- One of the crossing arms of a two-stage scissor lift; the same arm serves both stages and both sides.
- Three pivots on a straight line: A at 0, B at 170 mm, C at 340 mm.
- At A the arm turns on a lined bush, 20 mm outside and 6.8 mm long including its 1 mm flange.
- At B and C a pivot sleeve is clamped to the arm. Its pilot is 12 mm across and 5.5 mm long.
- Worst load, lift closed at 10°: 2.5 kN along the arm at A, pushing toward B. Across the arm, 325 N at A and at C, balanced by 650 N at B.
- Folded, the next arm in the same plane lies parallel, 58 mm away between centre lines.
- 4,000 a year, used indoors.

The arm is a flat member in bending and compression, so it is laser-cut from 6 mm S355. The bush's body is 5.8 mm long, which suits that thickness, and so does the 5.5 mm pilot. All three holes are drilled and reamed in one jig, because their pitch decides whether the platform rises level.

Bending peaks at B: 325 N x 170 mm = 55 N m. I widen the arm from 30 mm at the ends to 36 mm there. With the 12 mm hole the section modulus is 1,248 mm³, which gives 44 MPa. The push along the arm adds 17 MPa, about 61 MPa in all.

At A the push bears on the wall of the 20 mm hole, which is 5 mm long between its chamfers: 2.5 kN over 20 x 5 mm is 25 MPa. Both are far below the yield of 355 MPa, which leaves room for off-centre loads and hard stops.

At 36 mm wide, folded arms stay 22 mm apart. Each hole has a small chamfer on both faces to lead in the bush or pilot.

The part in build123d (millimetres):

```python
"""Inner arm."""

from build123d import *

ARM_L = 340
ARM_W = 30
ARM_BELLY = 36
ARM_T = 6
BUSH_D = 20
PILOT_D = 12
LEAD_IN = 0.5
UP = (0, 0, 1)
RIGHT = (1, 0, 0)
BACK = (0, 1, 0)
SIDES = (-1, 1)
CUT = Mode.SUBTRACT


def at(origin, z=UP, x=None):
    """A place: its origin, where its z points, and where its x points."""
    return Location(Plane(origin, x_dir=x or (BACK if abs(z[0]) > 0.99 else RIGHT), z_dir=z))


def bored(d, depth, where, through=False):
    """A seat with a lead-in chamfer at its mouth, and at its far end if it goes through."""
    r = d / 2
    far = [(r, LEAD_IN - depth), (r + LEAD_IN, -depth)] if through else [(r, -depth)]
    section = outline([(0, 0), (r + LEAD_IN, 0), (r, -LEAD_IN), *far, (0, -depth)], plane=Plane(where * Rot(90, 0, 0)))
    revolve(section, Axis(where), mode=CUT)


def outline(points, radius=0, plane=Plane.XY):
    """A polygon; a point's third number is its own corner radius."""
    with BuildSketch(plane) as sketch:
        with BuildLine():
            Polyline(*[p[:2] for p in points], close=True)
        make_face()
        for p in points:
            if r := (p[2] if len(p) > 2 else radius):
                fillet(sketch.vertices().sort_by_distance((*p[:2], 0))[0], r)
    return sketch.sketch


holes = (BUSH_D, PILOT_D, PILOT_D)

end, belly = ARM_W / 2, ARM_BELLY / 2
with BuildPart() as part:
    with BuildSketch():
        with BuildLine():
            ThreePointArc((0, end), (-end, 0), (0, -end))
            ThreePointArc((ARM_L, -end), (ARM_L + end, 0), (ARM_L, end))
            for s in SIDES:
                Polyline((0, s * end), (ARM_L / 2 - belly, s * belly), (ARM_L / 2 + belly, s * belly), (ARM_L, s * end))
        make_face()
    extrude(amount=ARM_T, dir=UP)
    for k, d in enumerate(holes):
        bored(d, ARM_T, at((k * ARM_L / 2, 0, ARM_T)), through=True)

result = part.part
```
